Design the fixed body of an air slide, which is both cylinder and base; 4,000 a year. Measure from its front face, base and centre line.

- Two 20 mm pistons, 20 long, stroke 75, axes 16.5 either side, 13.5 up. Front covers with 2 mm bumpers end 35 back; from 24 back they are slimmed to 17 mm, so that air passes round them. Rear caps and rings need 7.5. Leave 8 behind the pistons.
- Rail, 23 wide: seat 27.5 up, M6 screws at 7, 44 and 79.5, 4 mm dowels at 14 and 84, 6 off centre.
- Machine plate: four M6 from 21.5 at 35 pitch; 5 mm dowels at 21.5 and 91.5, 30 off centre.
- Adjuster bracket on the side where all these dowels lie, 13 thick, from 3.5, two M6 at 6.5 and 20.5 up. It passes on 1.2 kN forward, 34 up and 51 off centre.
- R 1/8 fittings on that side, round 4 mm switches opposite.

The table passes 29.5 up. Air reaches 0.7 MPa, with oil mist outside.

The section hardly changes along the length, so the body is cut from a 6063-T6 extrusion, machined and hard anodised. Its length adds up from the contents: 35 + 75 + 20 + 8 + 7.5 = 145.5 mm.

Each bore lies in a 25 mm barrel. The 2 mm wall beside the switch grooves sees only 0.7 × 20 / (2 × 2) = 3.5 MPa. The 13 mm web between the bores takes the rail screws and mounting threads.

One 4 mm cross drilling per port feeds both bores. The front one sits at 28.5 mm, which leaves 2.3 mm of metal to the first mounting thread. The bores are honed to 20.03 mm because the coating closes them.

The rail seat is 2 mm wider than the rail, so the dowels alone align it. The bracket sits in a pocket 1.5 mm deep, whose front flank takes the thrust of the blow. The screws keep the bracket from tipping: the blow lands about 14 mm outside the flank, and they sit 6.5 mm behind the bracket's front edge, so they share a pull of 1.2 × 14 / 6.5 = 2.6 kN. Even one M6 of class 8.8, tightened to about 9 kN, holds that. Two round grooves in a shallow side recess hold the switches.

The part in CadQuery (millimetres):

```python
"""Body."""

import math
import cadquery as cq

LOOSE_PLAY = 0.1
COAT_ROOM = 0.03  # hard anodising closes a hole by 0.025
LEAD_IN = 0.3
DRILL_POINT = 140
PITCH = {3: 0.5, 4: 0.7, 5: 0.8, 6: 1.0}
CLEARANCE = {3: 3.4, 5: 5.5, 6: 6.6}
PIN_D, PIN_DEPTH = 5, 5  # for ISO 2338 dowels, H9 once anodised
BODY_L = 145.5
PORT_SIDE, SWITCH_SIDE = 38, -34.5
BODY_H, LEDGE_Z, SEAT_Z = 29, 28, 27.5
SEAT_Y, RIB_Y, RIDGE_Y, LEDGE_Y = 12.5, 15.5, 28, 32
VALLEY_Y, VALLEY_Z = 23.5, 22
RIDGE_R, VALLEY_R, CHANNEL_R, CORNER_R = 2.5, 1.5, 1, 0.4
CHANNEL_Y, CHANNEL_Z = (7, 26), 8
BORE_D, BORE_Y, BORE_Z, BARREL_D = 20, 16.5, 13.5, 25
SWITCH_RECESS_W, SWITCH_RECESS, SWITCH_FOOT = 13, 2, 4
SWITCH_D, SWITCH_MOUTH, SWITCH_PITCH, SWITCH_Y = 4.3, 3.4, 6.4, -30.3  # for round 4 mm cylinder switches
MOUTH_D = 21
RING_GROOVE_D = 22
RING_GROOVE_W = 1.1
RING_DEPTH = 2.5
SEAL_LEAD_ANGLE = 30
MOUNT_X, MOUNT_PITCH, MOUNT_COUNT = 21.5, 35, 4
MOUNT_THREAD, MOUNT_DRILL = 6, 5.1
MOUNT_DEPTH = 12
BASE_PIN_Y, BASE_SLOT_L = 30, 6
REAR_THREAD, REAR_DEPTH, REAR_DRILLED, REAR_PITCH = 6, 10, 13, 15
PORT_XS = (27, 136)
PORT_D = 9.728
PORT_DRILL = 8.8
PORT_DEPTH = 8.8
PORT_DRILLED = 10.2
PASSAGE_D, PASSAGE_OFFSET = 4, 1.5
RAIL_SCREW_XS, RAIL_SCREW, RAIL_HEAD_D = (7, 44, 79.5), 6, 11
RAIL_HEAD_DEPTH = 7
DOWEL_D = 4
DOWEL_XS, DOWEL_Y, DOWEL_DEPTH = (14, 84), 6, 4.5
SUPPORT_T = 2
COVER_FLANGE = 2
CAP_FLANGE = 1.2
BRACKET_X = 3.5
BRACKET_T = 13
BRACKET_SEAT = 1.5
BRACKET_SCREW_PITCH = 14
BRACKET_TAPPED = 8.5
BRACKET_DRILLED = 10.1
SIDE_SCREW = 6
SIDES = (-1, 1)
HONED_D = BORE_D + COAT_ROOM
PIN_HOLE_D = PIN_D + COAT_ROOM
BRACKET_Y = PORT_SIDE - BRACKET_SEAT
SEAL_LEAD = LEAD_IN / math.tan(math.radians(SEAL_LEAD_ANGLE))
COVER_X = RING_DEPTH + SUPPORT_T
FRONT_MOUTH, REAR_MOUTH = COVER_X + COVER_FLANGE + LOOSE_PLAY, RING_DEPTH + CAP_FLANGE + LOOSE_PLAY
BRACKET_SEAT_W = BRACKET_T + LOOSE_PLAY
MOUNT_XS = [MOUNT_X + k * MOUNT_PITCH for k in range(MOUNT_COUNT)]
PASSAGE_XS = [PORT_XS[0] + PASSAGE_OFFSET, PORT_XS[1]]
BRACKET_SCREW_ZS = [BORE_Z + s * BRACKET_SCREW_PITCH / 2 for s in SIDES]
REAR_ZS = [BORE_Z + s * REAR_PITCH / 2 for s in SIDES]
UP = (0, 0, 1)
DOWN = (0, 0, -1)
FRONT = (-1, 0, 0)
REAR = (1, 0, 0)
FAR = (0, 1, 0)


def tap_drill(d):
    return d - PITCH[d]


def point_length(d):
    return d / 2 / math.tan(math.radians(DRILL_POINT / 2))


def through(d, length, lead=LEAD_IN):
    return [(d + 2 * lead, 0), (d, lead), (d, length)]


def tapped(d, depth, drilled):
    drill = tap_drill(d)
    return [*through(d, depth), (drill, depth), (drill, drilled), (0, drilled + point_length(drill))]


def counterbored(screw, length, head_d, head_depth):
    return [*through(head_d, head_depth), (CLEARANCE[screw], head_depth), (CLEARANCE[screw], length)]


def bore_mouth(depth):
    """Seat of a rod cover or head cap, with the ring groove and a lead-in for the seals."""
    rim = RING_DEPTH - RING_GROOVE_W
    return [*through(MOUTH_D, rim), (RING_GROOVE_D, rim), (RING_GROOVE_D, RING_DEPTH), (MOUTH_D, RING_DEPTH),
            (MOUTH_D, depth), (HONED_D + 2 * LEAD_IN, depth), (HONED_D, depth + SEAL_LEAD)]


def hole_cutter(rows):
    """A round cutter from rows of (diameter, depth), closed along the axis."""
    outline = [(0, -rows[0][1]), *[(d / 2, -depth) for d, depth in rows]]
    if rows[-1][0]:
        outline.append((0, -rows[-1][1]))
    return cq.Workplane("XZ").polyline(outline).close().revolve(360, (0, 0), (0, 1)).val()


def holes(rows, facing, mouths):
    """Cutters of one hole shape, at each mouth on a face that looks toward facing."""
    cutter = hole_cutter(rows)
    return cq.Compound.makeCompound(
        [cutter.moved(cq.Location(cq.Plane(origin=mouth, normal=facing))) for mouth in mouths]
    )


def corners(body, *places):
    """The lengthwise edges of the extrusion nearest to places in (y, z)."""
    return body.newObject(
        [body.edges(cq.selectors.NearestToPointSelector((BODY_L / 2, y, z))).val() for y, z in places]
    )


def pin_slot(length, width, depth, mouth):
    """A dowel slot along x in the base, with its lead-in."""
    slot = cq.Workplane("XY", origin=mouth).slot2D(length, width).extrude(depth)
    lead = (
        cq.Workplane("XY", origin=mouth)
        .slot2D(length + 2 * LEAD_IN, width + 2 * LEAD_IN)
        .extrude(LEAD_IN, taper=45)
    )
    return slot.union(lead)


def body_extrusion():
    """The body's extrusion, drawn in (y, z)."""
    inner, outer = CHANNEL_Y
    channel = [(inner, 0), (inner, CHANNEL_Z), (outer, CHANNEL_Z), (outer, 0)]
    top = [(LEDGE_Y, LEDGE_Z), (LEDGE_Y, BODY_H), (RIDGE_Y, BODY_H), (VALLEY_Y, VALLEY_Z), (RIB_Y, VALLEY_Z),
           (RIB_Y, BODY_H), (SEAT_Y, BODY_H), (SEAT_Y, SEAT_Z)]
    recess_y, half = SWITCH_SIDE + SWITCH_RECESS, SWITCH_RECESS_W / 2
    recess = [(SWITCH_SIDE, BORE_Z + half + SWITCH_RECESS), (recess_y, BORE_Z + half),
              (recess_y, BORE_Z - half), (SWITCH_SIDE, SWITCH_FOOT)]
    switch_zs = [BORE_Z + s * SWITCH_PITCH / 2 for s in SIDES]
    outline = [(SWITCH_SIDE, 0), *[(-y, z) for y, z in reversed(channel)], *channel, (PORT_SIDE, 0),
               (PORT_SIDE, LEDGE_Z), *top, *[(-y, z) for y, z in reversed(top)], (SWITCH_SIDE, LEDGE_Z), *recess]
    bores = [(s * BORE_Y, BORE_Z) for s in SIDES]

    section = cq.Workplane("YZ")
    body = (
        section.polyline(outline).close().extrude(BODY_L)
        .union(section.pushPoints(bores).circle(BARREL_D / 2).extrude(BODY_L, combine=False))
        .cut(section.pushPoints(bores).circle(HONED_D / 2).extrude(BODY_L, combine=False))
        .cut(section.pushPoints([(SWITCH_Y, z) for z in switch_zs])
             .circle(SWITCH_D / 2).extrude(BODY_L, combine=False))
        .cut(section.pushPoints([(SWITCH_Y - SWITCH_D / 2, z) for z in switch_zs])
             .rect(SWITCH_D, SWITCH_MOUTH).extrude(BODY_L, combine=False))
    )
    for s in SIDES:
        body = corners(body, (s * RIDGE_Y, BODY_H)).fillet(RIDGE_R)
        body = corners(body, (s * VALLEY_Y, VALLEY_Z)).fillet(VALLEY_R)
        body = corners(body, (s * inner, CHANNEL_Z), (s * outer, CHANNEL_Z)).fillet(CHANNEL_R)
        body = corners(body, (s * LEDGE_Y, BODY_H), (s * RIB_Y, BODY_H), (s * SEAT_Y, BODY_H),
                       (s * RIB_Y, BORE_Z + BARREL_D / 2),
                       *[(recess_y, z + s * SWITCH_MOUTH / 2) for z in switch_zs]).fillet(CORNER_R)
    body = corners(body, (PORT_SIDE, LEDGE_Z), (SWITCH_SIDE, LEDGE_Z)).fillet(CORNER_R)
    return corners(body, *recess).fillet(VALLEY_R)


body = body_extrusion()
body = body.cut(holes(bore_mouth(FRONT_MOUTH), FRONT, [(0, s * BORE_Y, BORE_Z) for s in SIDES]))
body = body.cut(holes(bore_mouth(REAR_MOUTH), REAR, [(BODY_L, s * BORE_Y, BORE_Z) for s in SIDES]))
# Mounting: by the base threads, by M5 bolts through them from above, or by the rear threads
body = body.cut(holes(through(MOUNT_DRILL, SEAT_Z), UP, [(x, 0, SEAT_Z) for x in MOUNT_XS]))
body = body.cut(holes(through(MOUNT_THREAD, MOUNT_DEPTH), DOWN, [(x, 0, 0) for x in MOUNT_XS]))
body = body.cut(holes(tapped(REAR_THREAD, REAR_DEPTH, REAR_DRILLED), REAR, [(BODY_L, 0, z) for z in REAR_ZS]))
body = body.cut(holes(through(PIN_HOLE_D, PIN_DEPTH), DOWN, [(MOUNT_XS[0], BASE_PIN_Y, 0)]))
body = body.cut(pin_slot(BASE_SLOT_L, PIN_HOLE_D, PIN_DEPTH, (MOUNT_XS[2], BASE_PIN_Y, 0)))
body = body.cut(holes(counterbored(RAIL_SCREW, SEAT_Z, RAIL_HEAD_D, RAIL_HEAD_DEPTH), DOWN,
                      [(x, 0, 0) for x in RAIL_SCREW_XS]))
# Once anodised, these holes grip the rail's dowels 0.03 tight
body = body.cut(holes(through(DOWEL_D, DOWEL_DEPTH), UP, [(x, DOWEL_Y, SEAT_Z) for x in DOWEL_XS]))
# Each flat-floored port feeds both bores through one cross drilling; the front one is set back, clear of the mounting thread
ports = [(x, PORT_SIDE, BORE_Z) for x in PORT_XS]
body = body.cut(holes(through(PORT_DRILL, PORT_DRILLED), FAR, ports))
body = body.cut(holes(through(PORT_D, PORT_DEPTH), FAR, ports))
body = body.cut(holes(through(PASSAGE_D, PORT_SIDE + BORE_Y), FAR, [(x, PORT_SIDE, BORE_Z) for x in PASSAGE_XS]))
# Seat of the adjuster bracket; its front flank takes the blow
body = body.cut(
    cq.Workplane("XY")
    .box(BRACKET_SEAT_W, BRACKET_SEAT, BODY_H, centered=False)
    .translate((BRACKET_X, BRACKET_Y, 0))
)
body = body.cut(holes(tapped(SIDE_SCREW, BRACKET_TAPPED, BRACKET_DRILLED), FAR,
                      [(BRACKET_X + BRACKET_T / 2, BRACKET_Y, z) for z in BRACKET_SCREW_ZS]))

result = body
```
